This part is floor, back and sides of a 15 kg rack controller, 500 a year. Datum: lower left rear corner, seen from behind; x right, y forward, z up, in mm. A flush lid 1.5 thick and a front plate fit a body 433 × 475 × 131, less a rear right corner 50 × 196. A separate wall, spot-welded in at y 196 between the two right-hand sides, closes the body towards that corner.

Back, at (x, z): inlet 27.5 × 20 (136.5, 106); outlet 32.5 × 24.8 (137.5, 62); switch 22 × 28.5 (193.5, 109.5); 12 mm fuse holders (167.7, 118), (167.7, 92.5), (167.7, 66.5), (198.5, 66.5); terminals 33.5 × 27.5 (353.5, 44.25); D-subs, 15-pin (353.5, 94), 9-pin (353.5, 77.5); posts 19 in diameter with M4 screws at x 14.5 and 315.5, z 19 and 120.5, 300 N on any one. Two 80 mm fans blow out at (65, 53) and (261.5, 53); no finger may enter.

Front plate: M4 at x 11 and 422, z 22 and 110, and at (216.5, 9.5). A plan of all other fixings, in floor and walls, is attached. Dry room air.

One folded blank gives floor, back and sides with few joints and no press tool of its own. I use 1.5 mm DC01 steel, turret-punched because the two exhaust fields need hundreds of slots, then folded, spot-welded and zinc plated.

The slots are 2 × 4 mm on a 3.5 × 6 mm pitch, too narrow for a finger. They are left out round the posts' screws, so each post covers only the corner of one slot. Tabs from the side walls reach 21 mm in behind the back and are spot-welded to it. The left posts' screws pass both sheets, so 300 N there meets double metal. The right posts have only one sheet, which needs a load test.

At the front, flanges 21 mm wide turn inwards and a 16 mm lip stands up from the floor. They hold the five M4 nuts of the front plate. The flanges stop at z 129.5, one sheet below the wall tops, so the lid rests on them and ends flush. Bends have a 1.5 mm inside radius, with the corners cut free.

The model, in CadQuery:

```python
"""Chassis."""

import math
import cadquery as cq

WIDTH, DEPTH, HEIGHT = 433, 475, 131
REAR_W, BAY_Y = 383, 196  # the cable bay lies right of and behind these
MID = WIDTH / 2
SHEET = 1.5  # every inside radius is one thickness
TAB_Y = SHEET + 0.05  # the side walls' tabs lie behind the rear wall
ROUND, SLIT = 2 * SHEET, 3
RELIEF = TAB_Y + ROUND
GAP = 0.3
UNDER_COVER = HEIGHT - SHEET  # the cover rests on all that reaches this height
LAP = 21  # weld tabs and return flanges
TAB_SPANS = [(10, 27), (112, UNDER_COVER)]
SPOT_WELDS, SPOT_D, SPOT_DENT = [(REAR_W - 11, z) for z in (18.5, 124)], 5.5, 0.1  # the posts hide those of the left tabs
LIP_H = 16  # the floor's front edge
CLINCH_HOLE = {3: 4.2, 4: 5.4}
CLEAR = {3: 3.4, 4: 4.5}
SUNK_HEAD, SUNK_HOLE = {3: 5.6, 4: 7.5}, {3: 3.4, 4: 5.4}  # DIN 965 heads; the holes leave a land under the cone
VENT, VENT_PITCH = (2, 4), (3.5, 6)
GRILLE_X, GRILLE_Z, GRILLE_COUNT = (65, 261.5), 66.5, (29, 17)
GRILLE_SCREWS = [(54.5, 99.5), (282.5, 99.5)]
BAND_Y = 332
SIDE_FLANGE_Y = (256, 409)
COVER_SCREW_Z, COVER_SCREW_X = 124.5, (109.5, MID, 284.5)
SIDE_SCREW_Z, SIDE_SCREW_Y = 122, (SIDE_FLANGE_Y[0] + 20, SIDE_FLANGE_Y[1] - 20)
FRONT_SCREWS = [(x, z) for x in (11, WIDTH - 11) for z in (22, 110)] + [(MID, 9.5)]
POSTS = [(x, z) for x in (14.5, 315.5) for z in (19, 120.5)]
INLET = (136.5, 106)
INLET_CUT = (27.5, 20)
INLET_PITCH = 40
INLET_SCREWS = [(INLET[0] + s * INLET_PITCH / 2, INLET[1]) for s in (-1, 1)]
OUTLET, OUTLET_CUT = (137.5, 62), (32.5, 24.8)  # IEC 60320 sheet F
SWITCH = (193.5, 109.5)
SWITCH_CUT = (22, 28.5)
MAIN_FUSES, OUTLET_FUSES = [(167.7, 118), (167.7, 92.5)], [(167.7, 66.5), (198.5, 66.5)]
FUSE_THREAD = 12
FUSE_FLATS = 11.4
PORT_X = 353.5
DSUBS = {15: (94, 25.25, 33.3), 9: (77.5, 16.9, 25)}  # IEC 60807-3: z, shell inside, jack posts apart
DSUB_H = 8.35
TERMINAL_Z = 44.25
TERMINAL_WINDOW = (33.5, 27.5)
TERMINAL_SCREWS = [(PORT_X + s * 20.75, TERMINAL_Z) for s in (-1, 1)]
FAN_T = 25
FAN_Y = 6.5
BRACKET_Y = FAN_Y + FAN_T
BRACKET_STUDS = [(s * 22, BRACKET_Y + 11) for s in (-1, 1)]
PARTITION_Y, PARTITION_SCREW_Z = 254, (25, 105)
PARTITION_STUDS = [(MID + s * 90, PARTITION_Y + 11) for s in (-1, 1)]
BEAM_Y = BAND_Y + 4.5 * VENT_PITCH[1] - SHEET / 2
BEAM_SCREW_Z = (95, 107)
SINK = (95, 51)
POWER_SIZE = (215, 196)
TRAY_X = (42, 326)
TRAY_Y = (SINK[1], SINK[1] + POWER_SIZE[1])
TRAY_STUDS = [(x, y) for x in (TRAY_X[0] + 8, TRAY_X[1] - 8) for y in (TRAY_Y[0] + 15, TRAY_Y[1] - 20)]
CONTROL_AT = (150, 280)
CONTROL_HOLES = [(x, y) for x in (5, 125) for y in (5, 95)]
FILTER = (355, 110)
FILTER_PITCH = 75
BRAKE_PLATE = (69, 370)
BRAKE_POSTS = [(BRAKE_PLATE[0] + s * 48, BRAKE_PLATE[1] + t * 83) for s in (-1, 1) for t in (-1, 1)]
TRANSFORMER, TRANSFORMER_PITCH = (345, 420), 76
CHOKE = (360, 316)
CHOKE_PITCH = (112, 30)
EARTH_STUDS = [(135, 34), (185, 34), (345, 215), (150, 425)]
SHEET_STUDS = [(x + u, y) for x in GRILLE_X for u, y in BRACKET_STUDS] + PARTITION_STUDS
FILTER_STUDS, TRANSFORMER_STUDS = [
    [(x, y + s * p / 2) for s in (-1, 1)] for (x, y), p in ((FILTER, FILTER_PITCH), (TRANSFORMER, TRANSFORMER_PITCH))]
UNIT_STUDS = FILTER_STUDS + TRANSFORMER_STUDS + [(CHOKE[0] + s * CHOKE_PITCH[0] / 2, CHOKE[1] + t * CHOKE_PITCH[1] / 2) for s in (-1, 1) for t in (-1, 1)]
CONTROL_POSTS = [(CONTROL_AT[0] + x, CONTROL_AT[1] + y) for x, y in CONTROL_HOLES]
CLIP_STUDS = [(325, 31), (343, 192), (412, 283), (412, 375)]

COVER_SCREWS = [(x, COVER_SCREW_Z) for x in COVER_SCREW_X]
SIDE_SCREWS = [(y, SIDE_SCREW_Z) for y in SIDE_SCREW_Y]
PARTITION_SCREWS = [(PARTITION_STUDS[0][1], z) for z in PARTITION_SCREW_Z]
BEAM_SCREWS = [(BEAM_Y + 11, z) for z in BEAM_SCREW_Z]


def slab(xs, ys, zs):
    """A flat of sheet between the given faces."""
    spans = (xs, ys, zs)
    return cq.Workplane().box(*[abs(b - a) for a, b in spans]).translate(tuple(sum(span) / 2 for span in spans))


def bend(start, end, inward):
    """A right-angle bend whose outer faces would meet from start to end; inward is the diagonal into the corner."""
    start, inward = cq.Vector(*start), cq.Vector(*inward)
    edge = cq.Vector(*end) - start
    outer, inner = ROUND * math.sqrt(0.5), SHEET * math.sqrt(0.5)
    return (
        cq.Workplane(cq.Plane(start + inward * ROUND, inward * -1, edge))
        .moveTo(inner, -inner)
        .lineTo(outer, -outer)
        .threePointArc((ROUND, 0), (outer, outer))
        .lineTo(inner, inner)
        .threePointArc((SHEET, 0), (inner, -inner))
        .close()
        .extrude(edge.Length)
    )


def vent_field(x, y, count):
    return [(x + (i - (count[0] - 1) / 2) * VENT_PITCH[0], y + (j - (count[1] - 1) / 2) * VENT_PITCH[1]) for j in range(count[1]) for i in range(count[0])]


def grille_vents():
    """Both grilles, less the lands under the posts, the two screws and the inlet's ear."""
    lands = [(p, 10) for p in POSTS] + [(p, 5) for p in GRILLE_SCREWS]
    at_inlet = lambda x, z: abs(x - INLET[0]) < 28 and z > INLET[1] - 12
    return [p for x in GRILLE_X for p in vent_field(x, GRILLE_Z, GRILLE_COUNT) if not at_inlet(*p) and all(math.dist(p, c) > r for c, r in lands)]


def perforated(sheet, centres):
    """The pieces of a vented flat: a strip for each column of vents, and the land round them."""
    strips = []
    for x in sorted({x for x, _ in centres}):
        ys = [y for column, y in centres if column == x]
        strip = (
            cq.Workplane("XZ", origin=(x, 0, (ys[0] + ys[-1]) / 2))
            .rect(VENT_PITCH[0], ys[-1] - ys[0] + VENT_PITCH[1])
            .extrude(-SHEET)
        )
        vents = cq.Workplane("XZ").pushPoints([(x, y) for y in ys]).rect(*VENT).extrude(-SHEET)
        sheet = sheet.cut(strip)
        strips.append(strip.cut(vents))
    for strip in strips:
        sheet = sheet.add(strip)
    return sheet


def dsub_opening(ways, grow):
    """The inside of a plug's shell, grown all round."""
    z, inside, _ = DSUBS[ways]
    w, h = inside + 1 + 2.4 * grow, DSUB_H + 2 * grow
    narrow = w - 2 * h / math.tan(math.radians(80))
    return (
        cq.Workplane("XZ", origin=(PORT_X, 0, z))
        .polyline([(-w / 2, h / 2), (w / 2, h / 2), (narrow / 2, -h / 2), (-narrow / 2, -h / 2)])
        .close()
        .extrude(-SHEET)
        .edges("|Y")
        .fillet(2.5 + grow)
    )


def fuse_barrels(places, play):
    """Threads with two flats against turning."""
    flats = cq.Workplane("XZ").pushPoints(places).rect(FUSE_FLATS + play, 2 * FUSE_THREAD).extrude(-SHEET)
    return cq.Workplane("XZ").pushPoints(places).circle((FUSE_THREAD + play) / 2).extrude(-SHEET).intersect(flats)


welded = True

rear = (
    cq.Workplane("XZ")
    .polyline([(0, RELIEF), (RELIEF, RELIEF), (RELIEF, ROUND), (REAR_W - RELIEF, ROUND),
               (REAR_W - RELIEF, RELIEF), (REAR_W, RELIEF), (REAR_W, HEIGHT), (0, HEIGHT)])
    .close()
    .extrude(-SHEET)
)
for at, size in ((INLET, INLET_CUT), (OUTLET, OUTLET_CUT), (SWITCH, SWITCH_CUT), ((PORT_X, TERMINAL_Z), TERMINAL_WINDOW)):
    rear = rear.pushPoints([at]).rect(*size).cutBlind(-SHEET)
rear = rear.cut(fuse_barrels(MAIN_FUSES + OUTLET_FUSES, 0.2))
for ways, (z, _, pitch) in DSUBS.items():
    rear = rear.cut(dsub_opening(ways, 0.8))
    rear = rear.pushPoints([(PORT_X + s * pitch / 2, z) for s in (-1, 1)]).circle(1.55).cutBlind(-SHEET)
for places, d in ((INLET_SCREWS, CLINCH_HOLE[3]), (POSTS[:2], CLEAR[4]), (POSTS[2:], CLINCH_HOLE[4])):
    rear = rear.pushPoints(places).circle(d / 2).cutBlind(-SHEET)
wall = perforated(rear, grille_vents())

# floor
front = DEPTH - ROUND
chassis = (
    cq.Workplane("XY")
    .polyline([(RELIEF, ROUND), (REAR_W - RELIEF, ROUND), (REAR_W - RELIEF, RELIEF), (REAR_W - ROUND, RELIEF), (REAR_W - ROUND, BAY_Y - SLIT),
               (REAR_W - RELIEF, BAY_Y - SLIT), (REAR_W - RELIEF, BAY_Y), (WIDTH - ROUND, BAY_Y), (WIDTH - ROUND, front), (ROUND, front),
               (ROUND, RELIEF), (RELIEF, RELIEF)])
    .close()
    .extrude(SHEET)
)
for places, d in ((SHEET_STUDS + UNIT_STUDS + TRAY_STUDS + EARTH_STUDS + CLIP_STUDS, 4), (CONTROL_POSTS + BRAKE_POSTS, CLINCH_HOLE[3])):
    chassis = chassis.pushPoints(places).circle(d / 2).cutBlind(SHEET)
chassis = (
    chassis
    .union(bend((RELIEF, 0, 0), (REAR_W - RELIEF, 0, 0), (0, 1, 1)))
    .union(bend((LAP + SLIT, DEPTH, 0), (WIDTH - LAP - SLIT, DEPTH, 0), (0, -1, 1)))
    .union(slab((LAP + SLIT, WIDTH - LAP - SLIT), (DEPTH - SHEET, DEPTH), (ROUND, LIP_H)))
)
for x, s, y0, y1 in ((0, 1, RELIEF, front), (REAR_W, -1, RELIEF, BAY_Y - SLIT), (WIDTH, -1, BAY_Y, front)):  # side walls
    chassis = chassis.union(bend((x, y0, 0), (x, y1, 0), (s, 0, 1)))
    chassis = chassis.union(slab((x, x + s * SHEET), (y0, y1), (ROUND, HEIGHT)))
for x, s in ((0, 1), (REAR_W, -1)):  # rear corners: tabs lap the rear wall
    chassis = chassis.union(slab((x, x + s * SHEET), (SHEET + GAP, RELIEF), (TAB_SPANS[0][1] + SLIT, TAB_SPANS[1][0] - SLIT)))
    for z0, z1 in TAB_SPANS:
        chassis = chassis.union(bend((x, TAB_Y, z0), (x, TAB_Y, z1), (s, 1, 0)))
        chassis = chassis.union(slab((x + s * ROUND, x + s * LAP), (TAB_Y, TAB_Y + SHEET), (z0, z1)))
for x, s in ((0, 1), (WIDTH, -1)):  # return flanges for the front plate
    chassis = chassis.union(bend((x, DEPTH, LIP_H / 2), (x, DEPTH, UNDER_COVER), (s, -1, 0)))
    chassis = chassis.union(slab((x + s * ROUND, x + s * LAP), (DEPTH - SHEET, DEPTH), (LIP_H / 2, UNDER_COVER)))
for y, places, depth in ((DEPTH, FRONT_SCREWS, SHEET), (TAB_Y, POSTS[:2], -SHEET)):
    chassis = chassis.cut(cq.Workplane("XZ", origin=(0, y, 0)).pushPoints(places).circle(CLINCH_HOLE[4] / 2).extrude(depth))

chassis = chassis.union(wall, clean=False)
on_rear, on_left, on_right = cq.Workplane("XZ"), cq.Workplane("ZY"), cq.Workplane("YZ", origin=(WIDTH, 0, 0))
side_holes = SIDE_SCREWS + PARTITION_SCREWS + BEAM_SCREWS
for plane, d, places in (
    (on_rear, 3, COVER_SCREWS + TERMINAL_SCREWS),
    (on_left, 3, [(z, y) for y, z in side_holes]),
    (on_right, 3, side_holes),
    (on_rear, 4, GRILLE_SCREWS),
):
    chassis = chassis.copyWorkplane(plane).pushPoints(places).cskHole(SUNK_HOLE[d], SUNK_HEAD[d], 90, SHEET, clean=False)
if welded:
    chassis = chassis.copyWorkplane(on_rear).pushPoints(SPOT_WELDS).hole(SPOT_D, SPOT_DENT, clean=False)

result = chassis
```
